This piece is the front end of a 400 W servo motor: it bolts to the machine and carries the main bearing. Distances run rearward from the mounting face.

- Machine: 60 mm square flange, pilot 50 h7 standing 3 mm forward, four 4.5 mm holes on a 70 mm circle, at the corners.
- Shaft seal 15 x 26 x 5, from -2.5 to 2.5.
- Shaft circlip DIN 471 15 x 1, from 3.5 to 4.5; it goes on from the front before the seal, and needs a 22.6 mm bore when opened over the shaft.
- Bearing 15 x 35 x 11, front face at 4.5; behind it a 0.5 mm shim and a DIN 472 circlip 35 x 1.5.
- Frame: joint at 20, bore 54 mm, clear for 4 mm, sealed by an O-ring 52 x 1.
- Winding: 49.6 mm across, starts at 20.3.
- Four M3 cap screws from the front at x ±12.47, y ±26.74; heads below the face.
- Bearing load 327 N radial, 138 N axial; motor torque 3.8 N m.
- IP65, up to 100 C. The bearing must run true to pilot and frame.
- 50,000 a year.

The bracket must conduct heat to the machine, and 50,000 a year pays for a die, so it is die-cast A380, turned where it mates. The second chucking grips the finished pilot, which keeps the bearing seat and the frame's spigot true to it.

The spigot is 53.96 mm for the 54 mm bore. Its 52.4 mm groove leaves the 1 mm O-ring 0.8 mm, a squeeze of 20%.

The bearing sits in a hub of 20.3 mm radius that ends at the joint, 0.3 mm short of the winding. A pocket round the hub and a ring-shaped recess in the front face leave a 4 mm web between them, instead of a thick lump that would cast badly. Six ribs, 2.4 mm thick at the foot, tie the hub to the outer wall.

Notches 3.5 mm deep sink the 3 mm screw heads. They open to the flange's edge. The flange is 7 mm thick at the mounting holes.

The part in CadQuery (millimetres):

```python
"""Front bracket."""

import math
import cadquery as cq

FLANGE, FLANGE_T, FLANGE_CORNER, FLANGE_BLEND = 60, 7, 6.5, 1.2
PILOT_D, PILOT_H = 50, 3
BOLT_CIRCLE, BOLT_HOLE = 70, 4.5
FRONT_L = 20
BODY_R = 29.8
LOBE_R = 3.1
TIE_R, TIE_ANGLE = 29.5, 25
TIE_X, TIE_Y = TIE_R * math.sin(math.radians(TIE_ANGLE)), TIE_R * math.cos(math.radians(TIE_ANGLE))
TIES = [(TIE_X, TIE_Y), (-TIE_X, TIE_Y), (-TIE_X, -TIE_Y), (TIE_X, -TIE_Y)]
M3_CLEAR = 3.4
HEAD_ROOM = 6.4
NOTCH_DEPTH = 3.5
STOCK, DRAFT, CORE_DRAFT, CAST_FILLET = 0.4, 1, 2, 1  # of the die castings
FRAME_BORE, SPIGOT_PLAY, SPIGOT_L, ROOM_R = 54, 0.04, 4, 25.3
GROOVE_D = 52.4
GROOVE_W = 1.4
GROOVE_FROM = 1.1
LEAD_IN = 0.3
LEAD_IN_L = 0.8
FRONT_BEARING, FRONT_BEARING_AT = (15, 35, 11), 4.5
SEAL, SEAL_AT = (15, 26, 5), -2.5
CLIP_T = 1.5
CLIP_GROOVE = 37
CLIP_SLOT = 1.6
BEARING_SHIM = (34.9, 25, 0.5)  # DIN 988; one of 0.1 to 1 is picked to take up the end play
COLLAR_AT = FRONT_BEARING_AT + FRONT_BEARING[2]
CLIP_AT = COLLAR_AT + BEARING_SHIM[2]
CLIP_SLOT_AT = CLIP_AT + CLIP_T - CLIP_SLOT
FRONT_WEB_BORE = 23
RELIEF_D = 30
RELIEF_H = 0.5
FRONT_HUB_R, FRONT_FLOOR, RECESS_R, RECESS_AT = 20.3, 6, (16, 22), 2
RIB_T = 2.4
FRONT_RIBS = 6
FRONT_RIB_H = 9


def sin(degrees):
    return math.sin(math.radians(degrees))


def cos(degrees):
    return math.cos(math.radians(degrees))


def tan(degrees):
    return math.tan(math.radians(degrees))


def level(z):
    return cq.Workplane("XY", origin=(0, 0, z))


def turned(points, rounded=(), radius=CAST_FILLET):
    """The round shape with the half section (r, z); the corners numbered in rounded get the radius."""
    body = cq.Workplane("XZ").polyline(points).close().revolve(360, (0, 0, 0), (0, 1, 0))
    if rounded:
        corners = [points[k] for k in rounded]
        body = (
            body.edges("%CIRCLE")
            .filter(lambda e: any(math.dist((e.radius(), e.Center().z), corner) < 1e-3 for corner in corners))
            .fillet(radius)
        )
    return body


def barrel(z=0):
    """The body's outline at z: a circle, and four lobes that join it by tangents."""
    meets = TIE_ANGLE + math.degrees(math.acos((BODY_R - LOBE_R) / TIE_R))
    fx, fy = BODY_R * sin(meets), BODY_R * cos(meets)  # foot
    sx, sy = TIE_X + LOBE_R * sin(meets), TIE_Y + LOBE_R * cos(meets)  # shoulder
    mx, my = TIE_X + LOBE_R * sin(meets / 2), TIE_Y + LOBE_R * cos(meets / 2)
    crown = TIE_Y + LOBE_R
    return (
        level(z)
        .moveTo(fx, -fy)
        .threePointArc((BODY_R, 0), (fx, fy))
        .lineTo(sx, sy)
        .threePointArc((mx, my), (TIE_X, crown))
        .lineTo(-TIE_X, crown)
        .threePointArc((-mx, my), (-sx, sy))
        .lineTo(-fx, fy)
        .threePointArc((-BODY_R, 0), (-fx, -fy))
        .lineTo(-sx, -sy)
        .threePointArc((-mx, -my), (-TIE_X, -crown))
        .lineTo(TIE_X, -crown)
        .threePointArc((mx, -my), (sx, -sy))
        .close()
    )


def spigot_profile(face, way):
    """A spigot from its tip to the joint face at z = face; way is the direction in which it points."""
    r = (FRAME_BORE - SPIGOT_PLAY) / 2
    return [(ROOM_R - 1, face + way * SPIGOT_L), (r - LEAD_IN, face + way * SPIGOT_L), (r, face + way * (SPIGOT_L - LEAD_IN_L)), (r, face)]


def groove(face, way):
    near, far = face + way * GROOVE_FROM, face + way * (GROOVE_FROM + GROOVE_W)
    return turned([(GROOVE_D / 2, near), (FRAME_BORE / 2 + 1, near), (FRAME_BORE / 2 + 1, far), (GROOVE_D / 2, far)])


def ribs(count, first, floor, height, inner, outer, width=RIB_T):
    """Drafted radial ribs that stand on a pocket's floor."""
    return (
        level(floor - 0.5)
        .polarArray((inner + outer) / 2, first, 360, count)
        .rect(outer - inner, width)
        .extrude(height + 0.5, taper=CORE_DRAFT)
    )


SWING_R = FLANGE * 0.75  # clear of the flange's corners
PILOT_PROFILE = [(SEAL[1] / 2 - 1, -PILOT_H), (PILOT_D / 2 - 0.5, -PILOT_H), (PILOT_D / 2, 0.5 - PILOT_H), (PILOT_D / 2, 0)]
SEAL_PROFILE = [(SEAL[1] / 2 + LEAD_IN, -PILOT_H), (SEAL[1] / 2, LEAD_IN_L - PILOT_H), (SEAL[1] / 2, SEAL_AT + SEAL[2])]
FRONT_SEAT_PROFILE = [(FRONT_BEARING[1] / 2 + 0.5, FRONT_L), (FRONT_BEARING[1] / 2, FRONT_L - 0.5), (FRONT_BEARING[1] / 2, FRONT_BEARING_AT), (RELIEF_D / 2, FRONT_BEARING_AT),
                      (RELIEF_D / 2 - RELIEF_H, FRONT_BEARING_AT - RELIEF_H), (FRONT_WEB_BORE / 2, FRONT_BEARING_AT - RELIEF_H), (FRONT_WEB_BORE / 2, SEAL_AT + SEAL[2])]


def front_bracket_casting():
    face, joint, slope = -STOCK, FRONT_L + STOCK, tan(CORE_DRAFT)
    nose, tip = -PILOT_H - STOCK, FRONT_L + SPIGOT_L + STOCK
    seat, seal = FRONT_BEARING[1] / 2 - STOCK, SEAL[1] / 2 - STOCK

    casting = level(face).circle(SWING_R).extrude(FLANGE_T - face)
    casting = casting.union(barrel(FLANGE_T).extrude(joint - FLANGE_T, taper=DRAFT))
    blend = cq.selectors.BoxSelector(
        (-SWING_R + 5, -SWING_R + 5, FLANGE_T - 0.1), (SWING_R - 5, SWING_R - 5, FLANGE_T + 0.1), boundingbox=True
    )
    casting = casting.edges(blend).fillet(FLANGE_BLEND)
    flange = cq.Sketch().rect(FLANGE, FLANGE).vertices().fillet(FLANGE_CORNER)
    casting = casting.intersect(level(face).placeSketch(flange).extrude(FRONT_L + 1, taper=0.7 * DRAFT))

    pilot = level(face).circle(PILOT_D / 2 + 1.5 * STOCK).extrude(nose - face, taper=CORE_DRAFT)
    spigot = level(joint).circle(FRAME_BORE / 2 + 1.5 * STOCK).extrude(tip - joint, taper=CORE_DRAFT)
    casting = casting.union(pilot).union(spigot)

    room = [(0, tip), (ROOM_R, tip), (ROOM_R - (tip - FRONT_FLOOR) * slope, FRONT_FLOOR), (FRONT_HUB_R + (joint - FRONT_FLOOR) * slope, FRONT_FLOOR), (FRONT_HUB_R, joint),
            (seat + STOCK / 4, joint), (seat - STOCK, FRONT_BEARING_AT + STOCK), (FRONT_WEB_BORE / 2 - STOCK, FRONT_BEARING_AT + STOCK), (FRONT_WEB_BORE / 2 - 1.5 * STOCK, RECESS_AT),
            (seal - STOCK / 2, RECESS_AT), (seal + STOCK / 4, nose), (0, nose)]
    casting = casting.cut(turned(room, (2, 3, 6, 9)))
    recess = [(RECESS_R[0], nose), (RECESS_R[0] + STOCK, RECESS_AT), (RECESS_R[1] - STOCK, RECESS_AT), (RECESS_R[1], nose)]
    casting = casting.cut(turned(recess, (1, 2)))
    return casting.union(ribs(FRONT_RIBS, 0, FRONT_FLOOR, FRONT_RIB_H, FRONT_HUB_R - 1, ROOM_R + 1))


def make_front_bracket():
    clear = -PILOT_H - 1
    bracket = front_bracket_casting()
    bracket = bracket.cut(turned([*PILOT_PROFILE, (SWING_R, 0), (SWING_R, clear), (PILOT_PROFILE[0][0], clear)]))
    spigot, beyond = spigot_profile(FRONT_L, 1), FRONT_L + SPIGOT_L + 1
    bracket = bracket.cut(turned([*spigot, (SWING_R, FRONT_L), (SWING_R, beyond), (spigot[0][0], beyond)]))
    bracket = bracket.cut(groove(FRONT_L, 1))
    hub = [(0, FRONT_L + 1), (FRONT_HUB_R + 1, FRONT_L + 1), (FRONT_HUB_R + 1, FRONT_L)]
    bracket = bracket.cut(turned([*hub, *FRONT_SEAT_PROFILE, *SEAL_PROFILE[::-1], (0, -PILOT_H)]))
    bracket = bracket.cut(level(CLIP_SLOT_AT).circle(CLIP_GROOVE / 2).extrude(CLIP_SLOT))

    # notches for the tie screws' heads
    notches = (
        level(0)
        .pushPoints([(x, y + math.copysign(HEAD_ROOM / 2, y)) for x, y in TIES])
        .slot2D(2 * HEAD_ROOM, HEAD_ROOM, 90)
        .extrude(NOTCH_DEPTH)
    )
    tie_holes = level(0).pushPoints(TIES).circle(M3_CLEAR / 2).extrude(FRONT_L)
    bolt_holes = level(0).polarArray(BOLT_CIRCLE / 2, 45, 360, 4).circle(BOLT_HOLE / 2).extrude(FRONT_L)
    return bracket.cut(notches).cut(tie_holes).cut(bolt_holes)


result = make_front_bracket()
```
